Between a prosthetic knee and a nylon thigh socket, this piece holds the socket's floor and lets the prosthetist turn the socket on a thread and then lock it. Measured from the centre of its lower face, an M36 x 1.5 male thread enters from below to a height of 13.5 mm, and the nylon floor rests on its top at 14 mm, drawn down by six M5 screws on a 47 mm circle through 7 mm steel sleeves. The socket leaves a recess of 56.4 mm diameter and one side pocket midway between two of the screws, 8.5 mm to the left of its centreline and 30 mm to the right as seen from above looking outward, reaching 35 mm from the axis and 9.5 mm high; toe-off brings 1,226 N and 93 N m, sweat gets in, and 1,500 are needed a year.

The piece must be stiff where it carries the floor and springy where it grips the thread. I put both in one stainless 316 investment casting, which resists sweat and forms hub, flange and lug together; thread, holes and slits are cut afterwards.

The flange is 56 mm across and 5 mm thick, tapped for the six screws, the worst of which pulls 1.3 kN. Its upper edge has a 1.5 mm radius so that it does not notch the nylon.

Below it the hub is 41.5 mm in diameter, a wall of 2.75 mm round the thread. A 1.5 mm slit runs up through the lug side, and a 1 mm cross cut under the flange frees the front half of the hub. Without that cut the flange would hold the slit open. An M4 screw through the 16 mm wide lug, 25.5 mm from the axis, closes the clamp.

The part in CadQuery (millimetres):

```python
"""Anchor."""

import cadquery as cq

ANCHOR_THREAD = 36
ANCHOR_D = 41.5
ANCHOR_H = 14
FLANGE_D = 56
FLANGE_Z = 9
FLANGE_PCD = 47
FLANGE_SCREW = 5
FLANGE_EDGE = 1.5
ANCHOR_LUG, ANCHOR_SCREW, SAW = (8, 30), (25.5, 4), 1.5  # half width, reach; (y, z); width of a clamp's slit
ANCHOR_CUT = (80, 39, 1)  # diameter, y and width of the cut that frees the clamp from the flange


def anchor_casting(bore):
    """Hub, flange and clamp lug."""
    half, reach = ANCHOR_LUG
    start = bore / 2 + 0.5
    hub = cq.Workplane("XY").circle(ANCHOR_D / 2).circle(bore / 2).extrude(ANCHOR_H)
    flange = (
        cq.Workplane("XY", origin=(0, 0, FLANGE_Z))
        .circle(FLANGE_D / 2)
        .circle(bore / 2)
        .extrude(ANCHOR_H - FLANGE_Z)
        .faces(">Z")
        .edges(cq.selectors.RadiusNthSelector(-1))
        .fillet(FLANGE_EDGE)
    )
    lug = cq.Workplane("XY", origin=(0, start, 0)).box(
        2 * half, reach - start, FLANGE_Z, centered=(True, False, False)
    )
    return hub.union(flange).union(lug)


d, y, wide = ANCHOR_CUT
slit = cq.Workplane("XY", origin=(0, 0, -1)).box(
    SAW, 40, FLANGE_Z - wide / 2 + 1, centered=(True, False, False)
)
relief = cq.Workplane("XY", origin=(0, y, FLANGE_Z - wide)).circle(d / 2).extrude(wide)
clearance = cq.Workplane("YZ").center(*ANCHOR_SCREW).circle(4.5 / 2).extrude(12)
tapped = cq.Workplane("YZ").center(*ANCHOR_SCREW).circle(4 / 2).extrude(-12)
flange_holes = (
    cq.Workplane("XY", origin=(0, 0, -1))
    .polarArray(FLANGE_PCD / 2, 0, 360, 6)
    .circle(FLANGE_SCREW / 2)
    .extrude(ANCHOR_H + 2)
)

result = (
    anchor_casting(ANCHOR_THREAD)
    .cut(slit)
    .cut(relief)
    .cut(clearance)
    .cut(tapped)
    .cut(flange_holes)
)
```
